Please design the plate that closes a small gear case and carries its motor. The case turns the left sweeping brush of a floor robot. Origin: brush axis, at the motor's mounting face; z points to the gears.

- Motor at (0, -34.3): boss 6.3 x 1.7 mm, two M2.5 threads at 9.5 mm either side in x, 48 g.
- Case rim at z = 2. Its cavity is the band round circles of radius 15, 16.2 and 13.7 at y = 0, -16.8 and -34.3.
- Screws of 2.9 mm to the body at (19, -47), (-22, -20) and (15, 16).
- A 2 x 12 mm pin on the brush axis must be held here, its free end at z = 10.2. It takes 9 N sideways.
- Another 2 mm pin, held in the case at (0, -16.8), ends at z = 1.1 and needs support. Its gear has a hub from z = 2.8 and a rim from 3.1, 15.3 mm in radius.
- The brush spindle's gear starts at z = 6.3 and needs backing against about 12 N as a brush is pushed on.

Dusty indoor use, 100,000 a year.

Everything here is located from one flat face, so I make a 2 mm ABS moulding. The motor's 1.7 mm boss then ends inside the plate's thickness. Three lugs reach the body's screws.

A lip 0.7 mm high fits 0.1 mm inside the case's cavity and lines the two halves up.

The brush axis pin is held at one end only, so it needs depth. A boss on both sides of the plate gives it 4.5 mm in a 1.97 mm hole, a light press. The other pin is held in the case, so it gets only a loose 2.05 mm hole, 1.7 mm deep.

The spindle can't be backed on its axis, because the boss there has to stay under the neighbouring gear. That gear's rim ends at y = -1.5. I stand a small block from y = 1.6 to 4 instead. It rises to z = 6.1, so the spindle turns 0.2 mm clear of it and only touches when a brush is pushed on.

The model, in CadQuery:

```python
"""Left side plate. The motor's mounting face, z = 0 in the brief, lies at z = 41 here; x and y are the brief's."""

from math import acos, atan2, cos, degrees, hypot, radians, sin
import cadquery as cq

DRAFT = 0.6
CLEAR = 3.2
SIDE_PINION, SIDE_WHEEL = (0.5, 10, 0.35), (0.5, 60, -0.35)
SPINDLE_PINION, SPINDLE_WHEEL = (0.6, 10, 0.35), (0.6, 46, -0.35)
PIN_D = 2


def centres(a, b):
    return a[0] * (a[1] + b[1]) / 2


def polar(r, angle, about=(0, 0)):
    return about[0] + r * cos(radians(angle)), about[1] + r * sin(radians(angle))


SIDE_MOTOR = (32, 19.5, 19, 2.5, 6.3, 1.7, 2)
SIDE_GEAR_Y = -centres(SPINDLE_PINION, SPINDLE_WHEEL)
SIDE_MOTOR_Y = SIDE_GEAR_Y - centres(SIDE_PINION, SIDE_WHEEL)
SIDE_Z = (41, 43, 53.4)
SIDE_LUGS = [(19, -47), (-22, -20), (15, 16)]
SPINDLE_PIN_Z = 39.2


def discs(d, places, z0, z1):
    return cq.Workplane("XY", origin=(0, 0, z0)).pushPoints(places).circle(d / 2).extrude(z1 - z0)


def slot(a, b, width, z0, z1):
    dx, dy = b[0] - a[0], b[1] - a[1]
    return (
        cq.Workplane("XY", origin=((a[0] + b[0]) / 2, (a[1] + b[1]) / 2, z0))
        .slot2D(hypot(dx, dy) + width, width, degrees(atan2(dy, dx)))
        .extrude(z1 - z0)
    )


def lobes(circles, z, inset=0):
    """The outline of a gearbox: a band drawn round circles (x, radius) that lie along x."""
    circles = [(x, r - inset) for x, r in circles]
    turns = [180] + [degrees(acos((a[1] - b[1]) / (b[0] - a[0]))) for a, b in zip(circles, circles[1:])] + [0]
    arcs = [(x, r, turns[k], turns[k + 1]) for k, (x, r) in enumerate(circles)]
    arcs += [(x, r, -b, -a) for x, r, a, b in reversed(arcs)]
    last = len(circles)
    x, r, a, _ = arcs[0]
    outline = cq.Workplane("XY", origin=(0, 0, z)).moveTo(*polar(r, a, (x, 0)))
    for k, (x, r, a, b) in enumerate(arcs):
        if k not in (0, last):
            outline = outline.lineTo(*polar(r, a, (x, 0)))
        outline = outline.threePointArc(polar(r, (a + b) / 2, (x, 0)), polar(r, b, (x, 0)))
    return outline.close()


def side_plan(z0, z1, inset=0):
    circles = [(0, 16.8), (-SIDE_GEAR_Y, 18), (-SIDE_MOTOR_Y, 15.5)]
    return lobes(circles, z0, inset).extrude(z1 - z0).rotate((0, 0, 0), (0, 0, 1), -90)


def make_left_side_plate():
    z0, z1, _ = SIDE_Z
    part = side_plan(z0, z1)
    for p in SIDE_LUGS:
        part = part.union(slot(p, (0, max(SIDE_MOTOR_Y, min(p[1], 0))), 8, z0, z1))
    part = part.union(side_plan(z1, z1 + 0.7, 1.9).cut(side_plan(z1, z1 + 0.7, 3.1)))
    part = part.union(discs(5, [(0, SIDE_GEAR_Y)], z1, z1 + 0.7))
    # seat of the pin that is the spindle's second journal
    part = part.union(discs(5, [(0, 0)], SPINDLE_PIN_Z - 0.8, z1 + 0.7))
    part = part.cut(discs(PIN_D - 0.03, [(0, 0)], SPINDLE_PIN_Z, z1 + 1))
    part = part.cut(discs(1.2, [(0, 0)], 0, SPINDLE_PIN_Z))
    # backs the spindle while a brush is pushed on
    part = part.union(
        cq.Workplane("XY", origin=(0, (1.6 + 4) / 2, z1))
        .placeSketch(cq.Sketch().rect(5, 4 - 1.6).vertices().fillet(0.5))
        .extrude(4.1, taper=DRAFT)
    )
    part = part.cut(discs(PIN_D + 0.05, [(0, SIDE_GEAR_Y)], z0 + 1, z1 + 1))
    part = part.cut(discs(SIDE_MOTOR[4] + 0.2, [(0, SIDE_MOTOR_Y)], z0, z1))
    part = part.cut(discs(SIDE_MOTOR[3] + 0.2, [(s * SIDE_MOTOR[2] / 2, SIDE_MOTOR_Y) for s in (-1, 1)], z0, z1))
    return part.cut(discs(CLEAR, SIDE_LUGS, z0, z1))


result = make_left_side_plate()
```
